Two of these carry the cutting head of a tile cutter, one on each rail. The datum is the point where the rail's axis crosses the pivot's axis, at right angles.

- Rail: 17.92 mm. It runs in two bushes, 24 mm outside and 18 mm long, with a 3 mm wiper ring of the same outside diameter beyond each.
- Pivot pin: 25 mm, its end forked round the rail and reaching 7 mm past the rail's axis. It must be locked from below, 15.5 mm from that axis, after the rails have lined everything up.
- The head turns beside the slider on a shim ring of 35 mm outside diameter, which bears on a face 20.9 mm from the rail's axis.
- Load: 2.7 kN upward from the pin.
- Tile dust, wet sites.
- Quantity: 8,000 a year.

The length follows from what lies inside. Two wipers and two bushes take 42 mm, and the 25 mm pin crosses between them. At 70 mm long, 28 mm is left in the middle, which clears the pin by 1.5 mm on each side. Each bush carries about 1,350 N on 18 x 18 mm, or 4 MPa.

The body is an octagon 38 mm across, with about 7 mm of metal round the 24 mm bore. A boss 45 mm across gives the shim its full face. The pin's seat ends 8 mm past the rail's axis, 1 mm beyond the pin, so the pin never bottoms. An M5 set screw enters from below.

At 8,000 a year a permanent mould pays. I use gravity-cast A356-T6, with 1 degree of draft from the middle to both ends. The rail bore is cored 2 mm under size and the boss face has 1 mm of stock, so that bores and face are machined true to each other.

The model, in CadQuery:

```python
"""Slider. The rail runs along z; the boss for the pivot pin faces +x."""

import cadquery as cq

RAIL_X = 35.5
SLIDER_L = 70
SLIDER_W = 38
SLIDER_FACET = 9.5
HUB_R = 22.5
BUSH_D = 24
PIVOT_D = 25
PIVOT_SEAT = 8
HUB_GAP = 29.2
SET_SCREW_X = 15.5
SLIDER_FACE = RAIL_X - HUB_GAP / 2

section = (
    cq.Sketch()
    .rect(SLIDER_W, SLIDER_W)
    .vertices()
    .chamfer(SLIDER_FACET)
    .reset()
    .vertices()
    .fillet(3)
)
slider = cq.Workplane("XY").placeSketch(section).extrude(SLIDER_L / 2, both=True, taper=1)

hub = (
    cq.Workplane("XZ")
    .polyline([(SLIDER_FACE, 0), (SLIDER_FACE, HUB_R), (12, HUB_R - 0.5), (8, SLIDER_W / 2 - 2), (8, 0)])
    .close()
    .revolve(360, (0, 0), (1, 0))
)

bush_bore = cq.Workplane("XY").circle(BUSH_D / 2).extrude(SLIDER_L / 2, both=True)

pivot_bore = (
    cq.Workplane("XY")
    .moveTo(SLIDER_FACE, 0)
    .lineTo(SLIDER_FACE, PIVOT_D / 2)
    .lineTo(-PIVOT_SEAT, PIVOT_D / 2)
    .lineTo(-PIVOT_SEAT, PIVOT_D / 2 - 0.25)  # the drill's point
    .lineTo(-PIVOT_SEAT - 0.54, PIVOT_D / 2 - 0.25)
    .lineTo(-PIVOT_SEAT - 5, 0)
    .close()
    .revolve(360, (0, 0), (1, 0))
)

set_screw = cq.Workplane("XZ").center(SET_SCREW_X, 0).circle(2.5).extrude(HUB_R)  # M5, from below

result = slider.union(hub).cut(bush_bore).cut(pivot_bore).cut(set_screw)
```
